Two legs on each side of a drone's landing gear need cross members that keep them parallel. Design that member.

The leg axes are 134 mm apart. At each leg a plastic socket points toward the other one. It has a round bore of 20.2 mm, begins 32 mm from the leg's axis and has its floor at 12.5 mm, so the two floors lie 109 mm apart. An M3 bolt crosses each socket 23 mm from the leg's axis, and the two bolts are parallel. They act as pins; their nuts are only lightly tightened.

Some of these members also hold up the battery and load. That puts up to 65 N on one bolt in flight, and we allow 200 N for a hard landing. There are two such members, and their bolts have no nuts: they screw, just as lightly, into an aluminium block on one side of the socket, 12.5 mm from its axis, and the weight hangs on that block. Mass matters, and so does wet grass. There are four in an aircraft and 300 aircraft a year.

Round sockets of 20.2 mm suit a stock tube of 20 mm, so the member is a sawn length of 6061-T6 tube with two cross holes. It needs no tooling.

It is 109 mm long and reaches from floor to floor, which gives each end the full 19.5 mm of socket. The holes lie 44 mm either side of the middle, in line with the bolts, and leave 10.5 mm of tube beyond their centres. They are 3.2 mm wide: M3 passes, with little play.

The wall is 1.5 mm. A bolt presses on two walls, 18.5 mm apart, but the weight pulls at one end of it, 12.5 mm from the tube's axis, so the nearer wall bears the most. If the tube bears a hard landing alone, that wall takes 200 x (12.5 + 9.25)/18.5 = 235 N, which gives 235/(3 x 1.5) = 52 MPa, against a yield of about 240 MPa. The wall could be thinner for that load alone, but it also has to bear the pinch of the nuts. Anodising protects the tube from wet grass.

The part in CadQuery (millimetres):

```python
"""Rung. It lies along z, and z = 0 is its middle, halfway between the legs' axes."""

import cadquery as cq

LEG_D, LEG_WALL, LEG_Y = 20, 1.5, 67
TEE_FLOOR = 12.5
TEE_BOLT = 23
CROSS_HOLE = 3.2  # the bolts are pins in shear: their locknuts take 0.4 N m, which the tubes bear


def leg_tube(start, end, holes):
    tube = (
        cq.Workplane("XY")
        .workplane(offset=start)
        .circle(LEG_D / 2)
        .circle(LEG_D / 2 - LEG_WALL)
        .extrude(end - start)
    )
    cross_holes = (
        cq.Workplane("YZ")
        .pushPoints([(0, z) for z in holes])
        .circle(CROSS_HOLE / 2)
        .extrude(LEG_D, both=True)
    )
    return tube.cut(cross_holes)


result = leg_tube(TEE_FLOOR - LEG_Y, LEG_Y - TEE_FLOOR, (TEE_BOLT - LEG_Y, LEG_Y - TEE_BOLT))
```
